A six-wheeled robot has four small free-running wheels between its driven ones, to keep step edges out of the gaps. This part carries one of them on the hull's side.

- Hull side: 10 mm aluminium plate with a 25 mm hole.
- Wheel: bought, with ball bearings of 25 mm bore; its hub is 52 mm wide, and its middle runs 51 mm out from the plate's outer face.
- Load: the 500 kg robot may rock over an edge on one pair of these wheels, 2.5 kN each. Count double for a drop: 5 kN.
- Inside the hull nothing may stand more than 20 mm off the plate, because a chain runs there.
- The wheel must come off from outside. Mud and rain.
- 40 a year.

The wheel hangs well clear of the plate, so the part is a stepped stub with a wide foot. A 48 mm collar, 24.8 mm long, bears on the hull and sets the wheel's distance. Behind it a 24.97 mm spigot centres the stub in the plate. It ends 1 mm short of the inner face, so that a bolt and washer there clamp the plate and not the spigot.

The journal is 24.94 mm, for bearings pushed on by hand, and 52.4 mm long, which leaves the hub 0.2 mm on each side. At its shoulder 5 kN acts on a lever of 26 mm: 131 N m, or 86 MPa. At the plate the lever is 51 mm: 255 N m, or 176 MPa if the bored spigot took it alone. I turn it from 42CrMo4 and zinc it, which leaves a large reserve for blows.

Both ends have an M12 thread, 24 mm deep. The outer one holds the wheel's washer, so the wheel comes off without opening the hull.

The part in build123d (millimetres):

```python
"""Idler pin."""

from build123d import *

PITCH = {3: 0.5, 4: 0.7, 5: 0.8, 6: 1, 8: 1.25, 10: 1.5, 12: 1.75}  # ISO coarse threads
RUNNING, SLIDING = 0.06, 0.03  # what comes off a shaft that turns, or is pushed in
LEAD_IN = 0.5
HULL_HALF = 220
SIDE_T = 10
IDLER_W = 52
IDLER_X = 271
IDLER_PIN = 25
SIDE_PLAY = 0.2
FLIP = Rot(180, 0, 0)
BELOW = (Align.CENTER, Align.CENTER, Align.MAX)


def outline(*points):
    """A polygon; a third number rounds that corner."""
    if sum(a[0] * b[1] - b[0] * a[1] for a, b in zip(points, points[1:] + points[:1])) < 0:
        points = points[::-1]
    with BuildSketch(mode=Mode.PRIVATE) as sketch:
        Polygon(*[p[:2] for p in points], align=None)
        for p in points:
            if len(p) > 2:
                fillet(sketch.vertices().sort_by_distance((*p[:2], 0))[0], p[2])
    return sketch.sketch


def turned(steps, bores=None, start=0, edge=LEAD_IN):
    """Half the section of a round piece along z: each step and bore is a diameter and the z at which it ends. Outer corners get a lead-in."""
    def stairs(rows):
        return [(d / 2, z) for (d, end), begin in zip(rows, [start] + [row[1] for row in rows]) for z in (begin, end)]

    points, section = [Vector(*p) for p in stairs(steps) + stairs(bores or [(0, steps[-1][1])])[::-1]], []
    for a, p, b in zip(points[-1:] + points, points, points[1:] + points[:1]):
        broken = edge and p.X > 0 and (p - a).cross(b - p).Z > 0
        section += [p + (q - p).normalized() * edge for q in (a, b)] if broken else [p]
    return Plane.XZ * outline(*[(p.X, p.Y) for p in section])


def bore(places, diameter, depth):
    with Locations(*places):
        Cylinder(diameter / 2, depth, align=BELOW, mode=Mode.SUBTRACT)


def drill(places, diameter, depth):
    """Blind holes that end in the drill's point."""
    bore(places, diameter, depth)
    with Locations(*[p * Pos(0, 0, -depth) for p in places]):
        Cone(0, diameter / 2, 0.3 * diameter, align=BELOW, mode=Mode.SUBTRACT)


def thread(places, d, depth):
    """Blind tapped holes, drilled two pitches deeper than the thread."""
    bore(places, d, depth)
    drill(places, round(d - PITCH[d], 1), depth + 2 * PITCH[d])


seat = IDLER_X - IDLER_W / 2 - SIDE_PLAY - HULL_HALF
end = seat + IDLER_W + 2 * SIDE_PLAY
with BuildPart() as stub:
    revolve(turned([(IDLER_PIN - SLIDING, 0), (48, seat), (IDLER_PIN - RUNNING, end)], start=1 - SIDE_T), Axis.Z)
    thread([Pos(0, 0, end), Pos(0, 0, 1 - SIDE_T) * FLIP], 12, 24)

result = stub.part
```
